Two push-on wires leave the same side of a thermostat stack, one above the other. This piece is the lower connection.

- Datum: the stack's axis and this piece's middle plane where it is clamped.
- It fits over a square tube, 7 mm across flats with 1.3 mm clipped corners, between layers 11 mm in diameter.
- The wire must leave 12 degrees clockwise, seen from above, from the square's flats.
- The upper push-on lies 3.4 mm above the datum plane. Its sleeve is 4 mm thick and 9.4 mm wide and starts 8 mm from the axis.
- The lower push-on is the same size. It takes a 6.35 x 0.8 mm tongue for 8 mm, with a 1.7 mm detent hole 4 mm from the end.
- The sleeves must not touch.
- Current 0.83 A; 3,000 needed each year.

Left flat, the two sleeves would clash: each is 4 mm thick and their centres are only 3.4 mm apart. The tongue therefore bends down 25 degrees, 9.5 mm from the axis and clear of the clamped 11 mm disc.

The tab reaches 21 mm from the axis before bending (the whole blank is 26.5 mm long), so the push-on starts 3.5 mm past the bend. It has dropped about 1.5 mm by then, which opens roughly 1 mm between the sleeves, and the gap widens outward.

The 7.2 mm square eye is turned 12 degrees in the blank. The square tube then holds the tongue in its required direction.

Brass C260, 0.8 mm thick, takes an inside radius of one thickness without cracking. It is nickel-plated. At 3,000 a year, laser cutting and one bend avoid a blanking die.

The model, in OpenSCAD:

```openscad
// Bent terminal tab. The stack's axis is z; z = 0 is the underside of the clamped part,
// so the brief's datum plane lies at z = 0.4.

$fn = 96;

K = 0.38;  // neutral line of a tight bend
STACK_D = 11;
TUBE_CORNER = 1.3;
EYE = 7.2;
CLIP = 0.9;
// 6.35 x 0.8 quick-connect tab
TAB_W = 6.35;
TAB_T = 0.8;
TAB_HOLE = 1.7;
TAB_GRIP = 8;
BENT_L = 21;
BENT_AT = 9.5;
BENT_ANGLE = 25;
BENT_SWING = 12;

eps = 0.01;

// The stack tube's square, with clipped corners.
module eye(width, swing = 0) {
    rotate(swing)
        hull() {
            square([width, width - 2 * TUBE_CORNER], center = true);
            square([width - 2 * TUBE_CORNER, width], center = true);
        }
}

// Blank of the tab: an eye for the stack and a tongue with clipped corners.
module leaf_flat(length, width, hole_at, hole_d, swing = 0) {
    difference() {
        union() {
            hull() {
                translate([0, -width / 2])
                    square([length - CLIP, width]);
                translate([0, -width / 2 + CLIP])
                    square([length, width - 2 * CLIP]);
            }
            circle(d = STACK_D);
        }
        eye(EYE, swing);
        translate([hole_at, 0])
            circle(d = hole_d);
    }
}

module bent_flat() {
    leaf_flat(BENT_L, TAB_W, BENT_L - TAB_GRIP / 2, TAB_HOLE, swing = BENT_SWING);
}

t = TAB_T;
at = BENT_AT;
radius = TAB_T;

half = BENT_ANGLE * PI / 180 * (radius + K * t) / 2;

module root() {
    linear_extrude(t)
        intersection() {
            bent_flat();
            translate([-STACK_D, -STACK_D])
                square([STACK_D + at - half + eps, 2 * STACK_D]);
        }
}

module tongue() {
    linear_extrude(t)
        intersection() {
            bent_flat();
            translate([at + half - eps, -STACK_D])
                square([BENT_L, 2 * STACK_D]);
        }
}

// The bend's axis runs along y, below the plate.
module bend() {
    rotate([0, -90, -90])
        rotate_extrude(angle = BENT_ANGLE)
            translate([radius, -TAB_W / 2])
                square([t, TAB_W]);
}

union() {
    root();
    translate([at - half, 0, -radius]) {
        bend();
        rotate([0, BENT_ANGLE, 0])
            translate([-at - half, 0, radius])
                tongue();
    }
}
```
